- Holds a cable on the flat end of a robot's knee drive, so that the hip's swing never tugs at the plug inside.
- Datum: the centre of that end face, a 1 mm aluminium cap 148 mm across, with its edge rounded by 4 mm; x points to the cable port.
- Port: 19 mm hole at x = 59 mm, with a grommet whose lip is 22 mm across and 2 mm high.
- Cable: 10 mm soft jacket, arriving flat on the face along x from the centre. Beyond the clamp its single cores, 2.6 mm thick, go on and bend into the port.
- M3 threads below the cap at x = 29, y = ±29 mm; the same screws hold the cap.
- The cable flexes with every step.
- Dry rooms; 60 a year.

The jacket must be gripped and the bare cores covered, and one printed piece can do both. Nylon powder printing needs no tool for 60 a year and makes the closed hood in one go.

A bridge, 12 mm wide, spans the two screws on 4 mm feet. Its channel is 10 mm wide but only 9.5 mm high, so the screws squeeze the jacket by 0.5 mm against the cap. The grip is about 11 mm long. Where the cable enters, the channel flares from 10 to 13 mm over 3 mm, so that the jacket doesn't bend over a sharp edge.

From the bridge a hood widens towards the port. Its roof is 1.5 mm thick, and its side walls thin from about 3.5 mm near the bridge to 1.5 mm round the port. Its cavity ends in a radius of 11.5 mm, which clears the grommet's lip by 0.5 mm and gives the cores room to turn down. The hood is 11 mm high, with its top edge rounded by 2 mm. Its end reaches x = 72 mm, 2 mm past the flat of the cap, which leaves a gap of up to 0.5 mm under the wall's outer edge; in dry rooms that does no harm.

The model, in build123d:

```python
"""Harness clamp."""

import math
from functools import cache
from build123d import *

CLEAR = {2.5: 2.9, 3: 3.4, 4: 4.5, 5: 5.5}  # ISO 273 medium
DRUM_CIRCLE = 82
DRUM_PORT = 59
DRUM_PORT_D = 19
HARNESS = 10
SQUEEZE = 0.5


def polar(r, angle, centre=(0, 0)):
    return centre[0] + r * math.cos(math.radians(angle)), centre[1] + r * math.sin(math.radians(angle))


def circle_of(count, d, start=0, centre=(0, 0)):
    return [polar(d / 2, start + k * 360 / count, centre) for k in range(count)]


def both_sides(half):
    """A half outline, and its mirror image about the sketch's y axis."""
    return [*half, *[(-c[0], *c[1:]) for c in half[::-1] if c[0]]]


def turning(corners):
    return math.copysign(1, sum(a[0] * b[1] - a[1] * b[0] for a, b in zip(corners, [*corners[1:], corners[0]])))


def outline(corners, r=0):
    """A polygon of corners (x, y) or (x, y, radius); r rounds those without a radius."""
    corners = list(corners)[::int(turning(corners))]
    with BuildSketch() as sketch:
        Polygon(*[c[:2] for c in corners], align=None)
        for c in corners:
            if radius := c[2] if len(c) > 2 else r:
                fillet(sketch.vertices().sort_by_distance((*c[:2], 0))[0], radius)
    return sketch.sketch


def disc(d, centre=(0, 0), bore=0):
    with BuildSketch() as sketch:
        with Locations(centre):
            Circle(d / 2)
            if bore:
                Circle(bore / 2, mode=Mode.SUBTRACT)
    return sketch.sketch


def hull(a, ra, b, rb):
    """Two circles and the band between their common tangents."""
    way, lean = math.degrees(math.atan2(b[1] - a[1], b[0] - a[0])), math.degrees(math.acos((ra - rb) / math.dist(a, b)))
    return merged([disc(2 * ra, a), disc(2 * rb, b), outline([polar(ra, way + lean, a), polar(ra, way - lean, a), polar(rb, way - lean, b), polar(rb, way + lean, b)])])


def merged(parts, less=(), within=None, r=0, where=lambda v: True):
    """Sketches joined and trimmed; r rounds the sharp corners that are left."""
    with BuildSketch() as sketch:
        for part in parts:
            add(part)
        for part in less:
            add(part, mode=Mode.SUBTRACT)
        if within:
            add(within, mode=Mode.INTERSECT)
        if r:
            fillet([v for v in sketch.vertices() if where(v) and is_sharp(v, sketch.edges())], r)
    return sketch.sketch


def is_sharp(vertex, edges):
    a, b = [e % end for e in edges for end in (0, 1) if (e @ end - Vector(vertex)).length < 1e-4][:2]
    return abs(a.dot(b)) < 0.999


UP = (0, 0, 1)
MINUS_X = (-1, 0, 0)
SIDE = Plane.YZ


def boss(sketch, start, end, plane=Plane.XY, mode=Mode.ADD):
    extrude(plane.offset(start) * sketch, end - start, dir=plane.z_dir, mode=mode)


def pocket(sketch, start, end, plane=Plane.XY):
    boss(sketch, start, end, plane, Mode.SUBTRACT)


def spots(points, level, out=UP):
    """Places on a face that looks toward out, at that coordinate; the points give the two other coordinates in order."""
    k = [abs(v) for v in out].index(1)
    return [Plane((*p[:k], level, *p[k:2]), z_dir=out).location for p in points]


def hole(places, *steps):
    """A stepped hole at each place: (diameter, depth) along its wall, from the mouth inward."""
    wall = outline([(0, 0), *[(d / 2, -depth) for d, depth in steps], (0, -steps[-1][1])])
    cutter = Solid.revolve((Plane.XZ * wall).face(), 360, Axis.Z)
    with Locations(*places):
        add(cutter, mode=Mode.SUBTRACT)


def drill(places, d, depth):
    hole(places, (d, 0), (d, depth))


CLAMP_FOOT = 4


def drum_screws():
    """The first two also hold the harness clamp."""
    return circle_of(4, DRUM_CIRCLE, -45)


@cache
def make_harness_clamp():
    """Squeezes the harness's jacket onto the knee drum, which is the drive's cap, behind a bell mouth, and hoods the single cores that run on to the port."""
    (_, (x, y), *_), grip, port = drum_screws(), HARNESS - SQUEEZE, (DRUM_PORT, 0)
    with BuildPart() as clamp:
        boss(hull((x + 2, 0), HARNESS / 2 + 1.5, port, DRUM_PORT_D / 2 + 3.5), 0, grip + 1.5)
        fillet(clamp.edges().group_by(Axis.Z)[-1], 2)
        boss(outline(both_sides([(y + 5, 0), (y + 5, CLAMP_FOOT), (y - 4, CLAMP_FOOT), (HARNESS / 2 + 3, grip + 3, 4)])), x - 6, x + 6, SIDE)
        pocket(hull((x + 11, 0), HARNESS / 2, port, DRUM_PORT_D / 2 + 2), 0, grip)
        pocket(hull((0, 0), HARNESS / 2, (0, grip - HARNESS / 2), HARNESS / 2), x - 6, x + 11, SIDE)
        hole(spots([(0, grip - HARNESS / 2)], x - 6, MINUS_X), (HARNESS + 3, 0), (HARNESS, 3))
        drill(spots(drum_screws()[:2], CLAMP_FOOT), CLEAR[3], CLAMP_FOOT)
    return clamp.part


result = make_harness_clamp()
```
